- Lines the hollow gripper axis of a robot. An air hose of 10 mm and a lead of 8 mm pass through it.
- Datum: the end face of the reducer's output, looking inward. There is a bore of 46 mm, 12 deep, then one of 42. The sleeve is fast in it and turns with it, at up to 51 rpm.
- From 37 to 171 mm a gear with a 43 mm bore spins round it at up to 2,390 rpm, in grease.
- A fixed lip seal, 40 x 55 x 7, runs on it from 172 to 179 mm.
- At 186 mm sits a rotary joint. Its spigot is 32.9 mm across and 16 long; its cross key, 5.9 wide and 3.5 high, must be driven.
- A flange with a 36 mm hole covers the datum face.
- One per robot, 400 a year.

The sleeve keeps grease and a fast gear away from the hose and lead, and it drives the rotary joint. The seal fixes the outside at 40 mm, which leaves 1.5 mm all round inside the gear. The joint's spigot fixes the bore at 33, so the wall is 3.5 mm.

I turn it from C45 tube and grind it, since a lip seal needs a smooth running surface. Its foot is 46 mm across and 12 long, pressed in with 0.06 mm. The flange's smaller hole traps that foot, so the sleeve can't creep out and needs no screws.

At the far end, 186 mm from the datum, a slot 6 wide and 4 deep crosses the tube. The joint's key drops in from above with 0.1 mm of side play and lifts out again for service. The turned edges are chamfered 0.5. That alone doesn't spare the seal's lip at assembly: the end is still 39 mm across, where a lip for a 40 mm shaft wants a lead-in from about 37, and the slot's edges are sharp. So the slot must be deburred, and the seal must go on over a thin tapered fitting sleeve that covers the end to below the slot.

The part in build123d (millimetres):

```python
"""Wrist sleeve."""

import math
from collections import namedtuple
from build123d import *

X, Y, Z = Vector(1, 0, 0), Vector(0, 1, 0), Vector(0, 0, 1)
PRESS = 0.06
Eye = namedtuple("Eye", "u v r")  # a circle that an outline wraps round
Turned = namedtuple("Turned", "start outside inside", defaults=((),))  # (diameter, z where it ends) steps along z


def facing(at, out, turn=0):
    """The place of a piece whose z points along out."""
    across = Y if abs(out.X) > 0.9 else X
    return Plane(at, x_dir=across - out * across.dot(out), z_dir=out).location * Rot(0, 0, turn)


TOOL = Vector(250, 0, -300)
REGISTER = 5
TOOL_AXIS, FLANGE_THICKNESS = X * TOOL.X, 25
WRIST_FACE = TOOL.Z + FLANGE_THICKNESS - REGISTER
ROTARY_AT = TOOL_AXIS + Z * -94
DRIVE_SLOT = (6, 4)
WRIST_SLEEVE = Turned(0, [(46 + PRESS, 12), (40, ROTARY_AT.Z - WRIST_FACE)], [(33, ROTARY_AT.Z - WRIST_FACE)])  # trapped by the tool flange


def outline(corners, inset=0.0):
    """A face through corners (u, v, radius) and round Eyes, listed anticlockwise."""
    points = [Vector(c[0], c[1]) for c in corners]
    radii = [(c.r if isinstance(c, Eye) else 0) - inset for c in corners]
    sides = []
    for k, a in enumerate(points):
        n = (k + 1) % len(points)
        run = points[n] - a
        way = run.normalized().rotate(Axis.Z, math.degrees(math.asin((radii[k] - radii[n]) / run.length)))
        sides.append((way, way.rotate(Axis.Z, -90)))
    turns = []
    for k, corner in enumerate(corners):
        (way0, out0), (way1, out1) = sides[k - 1], sides[k]
        if isinstance(corner, Eye):
            turns.append([points[k] + out * radii[k] for out in (out0, (way0 - way1).normalized(), out1)])
            continue
        mitre = (out0 + out1) / (1 + out0.dot(out1))
        if len(corner) < 3 or not corner[2]:
            turns.append([points[k] - mitre * inset])
            continue
        radius = math.copysign(corner[2], way0.cross(way1).Z)
        turns.append([points[k] - mitre * radius + out * (radius - inset) for out in (out0, mitre.normalized(), out1)])
    edges = []
    for turn, following in zip(turns, turns[1:] + turns[:1]):
        if len(turn) == 3:
            edges.append(Edge.make_three_point_arc(*turn))
        edges.append(Edge.make_line(turn[-1], following[0]))
    return Face(Wire(edges))


def spun(corners):
    """Corners (r, z, radius), anticlockwise, revolved about z."""
    with BuildPart() as body:
        revolve(Plane.XZ * outline(corners), Axis.Z)
    return body.part


def stepped(start, steps):
    """Corners (r, z) along diameters that each end at a z."""
    ends = [start] + [z for _, z in steps]
    return [(d / 2, z) for k, (d, _) in enumerate(steps) for z in ends[k:k + 2]]


def half_section(shape, lead=0.5):
    """The outside and the bore of a turned piece, both with z rising and each outer corner chamfered."""
    def chamfered(steps, way):
        line, result = stepped(shape.start, steps), []
        for k, (r, z) in enumerate(line):
            along = -1 if k % 2 else 1
            free = k in (0, len(line) - 1) or (r - line[k - along][0]) * way > 1.5 * lead
            result += [(r - way * lead, z), (r, z + along * lead)][::along] if free and r else [(r, z)]
        return result

    return chamfered(shape.outside, 1), chamfered(shape.inside or [(0, shape.outside[-1][1])], -1)


def section_of(shape):
    outside, bore = half_section(shape)
    if shape.inside and not shape.inside[-1][0] and len(shape.inside) > 1:
        bore = bore[:-1] + [(0, outside[-1][1])]
    return Plane.XZ * outline(outside + bore[::-1])


def hole_tools(holes):
    tools = []
    for h in holes:
        steps = [(d, -z) for d, z in ((h.sink, h.sink_depth), (h.tap, h.tap_depth), (h.d, h.depth)) if d]
        point = h.d / 2 / math.tan(math.radians(59))
        tools.append(facing(h.at, h.out) * spun([(0, 0), *stepped(0, steps), (0, -h.depth - point)][::-1]))
    return tools


def turned(shape, holes=()):
    with BuildPart() as piece:
        revolve(section_of(shape), Axis.Z)
        if holes:
            add(hole_tools(holes), mode=Mode.SUBTRACT)
    return piece.part


d, top = WRIST_SLEEVE.outside[-1]
with BuildPart() as sleeve:
    add(turned(WRIST_SLEEVE))
    with BuildSketch(Plane.XY.offset(top)):
        Rectangle(d + 2, DRIVE_SLOT[0])
    extrude(amount=-DRIVE_SLOT[1], mode=Mode.SUBTRACT)

result = sleeve.part
```
